When the user opens the exhaust valve of a steam steriliser, steam must reach it from a port on the chamber. This pipe makes that connection inside the cabinet.

- Datum: the tube stop in the port's fitting. The port points horizontally outward, midway between the cabinet's front and left.
- The tube stop in the valve lies 95.9 mm to the left, 61.1 mm to the rear and 198 mm up. The pipe enters the valve moving straight to the rear.
- Both ends are compression fittings for 8 mm tube, 12 mm deep, with a 6 mm passage.
- The left panel's inner face is 121.9 mm to the left of the datum. The insulated chamber is an upright cylinder of 414 mm diameter, with its axis 225 mm behind the datum along the port's line.
- The hot port moves outward by about 187 mm x 0.000017 x 100 K = 0.3 mm.
- Steam to 126 °C at 2.3 bar; monthly descaling.
- 2,000 a year.

The two fittings face different ways, nearly 200 mm apart in height, so the pipe needs two bends in different planes. I make it from one length of 8 x 1 mm copper tube, about 323 mm before bending. Copper bends easily, and a compression ring bites into it well.

The tube first runs straight out from the port, then climbs at a slant to the valve's height and turns to the rear. Both bends are a little over 80° and have a centreline radius of 20 mm, so one bending tool does both. About 26 mm at the port and 43 mm at the valve stay straight outside the fittings, so each nut slides on a round tube.

The 6 mm bore matches the fittings. Pressure asks little of the wall: 0.23 x 3 / 1 = 0.7 MPa. The 1 mm is there for the compression rings and for bending without collapse. The long slanting run flexes enough to take up the port's 0.3 mm.

CAD program (OpenSCAD, mm):

```openscad
// Vent tube. Its first end is the origin.

$fn = 96;

WIDTH = 570;
FIN_DEPTH = 4;
VESSEL_Y = -45;
BORE = 370;
SHELL_T = 2;
SHELL_R = BORE / 2 + SHELL_T;
SOCKET_L = 24;
VENT_PORT = [225, 490];  // bearing and height
TUBE_D = 8;
TUBE_WALL = 1;
TUBE_BEND = 20;
TUBE_GRIP = 12;
FITTING_L = 26;
EXHAUST_AT = [-125, 688];
VALVE_DEPTH = 26;
VALVE_HALF = 30;
BEND_STEPS = 32;

// A place on the vessel, r from its axis.
function radial(bearing, z, r = SHELL_R) =
    [r * cos(bearing), VESSEL_Y + r * sin(bearing), z];

MOUTH_R = SHELL_R + SOCKET_L;
VALVE_X = FIN_DEPTH + VALVE_DEPTH - WIDTH / 2;
SEATED = FITTING_L - TUBE_GRIP;

// corner points of the copper tube
VENT = [
    radial(VENT_PORT[0], VENT_PORT[1], MOUTH_R + SEATED),
    radial(VENT_PORT[0], VENT_PORT[1], MOUTH_R + 70),
    [VALVE_X, -215, EXHAUST_AT[1]],
    [VALVE_X, EXHAUST_AT[0] - VALVE_HALF + TUBE_GRIP, EXHAUST_AT[1]]
];
points = [for (p = VENT) p - VENT[0]];
radius = TUBE_BEND;
d = TUBE_D;
bore = TUBE_D - 2 * TUBE_WALL;

function unit(v) = v / norm(v);

// Stations [position, direction] round the corner p, from direction a to b.
function bend(p, a, b, r) =
    let (
        angle = acos(a * b),
        start = p - a * r * tan(angle / 2),
        inward = unit(b - a * (a * b))
    )
    [for (i = [0 : BEND_STEPS])
        let (t = angle * i / BEND_STEPS)
        [start + r * (sin(t) * a + (1 - cos(t)) * inward),
         cos(t) * a + sin(t) * inward]];

// Stations along a polyline with rounded corners.
function rounded_path(pts, r) =
    let (
        last = len(pts) - 1,
        dirs = [for (i = [0 : last - 1]) unit(pts[i + 1] - pts[i])]
    )
    [
        [pts[0], dirs[0]],
        for (i = [1 : last - 1]) each bend(pts[i], dirs[i - 1], dirs[i], r),
        [pts[last], dirs[last - 1]]
    ];

// A circle of points square to the path; the path never runs along x.
function ring(station, r) =
    let (
        u = unit(cross(station[1], [1, 0, 0])),
        v = cross(station[1], u)
    )
    [for (j = [0 : $fn - 1])
        station[0] + r * (cos(360 * j / $fn) * u + sin(360 * j / $fn) * v)];

// The skin runs out along the outside and back through the bore.
module tube(pts, r, d, bore) {
    path = rounded_path(pts, r);
    n = len(path);
    rings = [
        for (i = [0 : n - 1]) ring(path[i], d / 2),
        for (i = [n - 1 : -1 : 0]) ring(path[i], bore / 2)
    ];
    m = len(rings);
    polyhedron(
        points = [for (c = rings) each c],
        faces = [
            for (i = [0 : m - 1], j = [0 : $fn - 1])
                let (
                    i2 = (i + 1) % m,
                    j2 = (j + 1) % $fn,
                    p = i * $fn + j,
                    q = i2 * $fn + j,
                    s = i2 * $fn + j2,
                    t = i * $fn + j2
                )
                each [[p, q, s], [p, s, t]]
        ],
        convexity = 6
    );
}

tube(points, radius, d, bore);
```
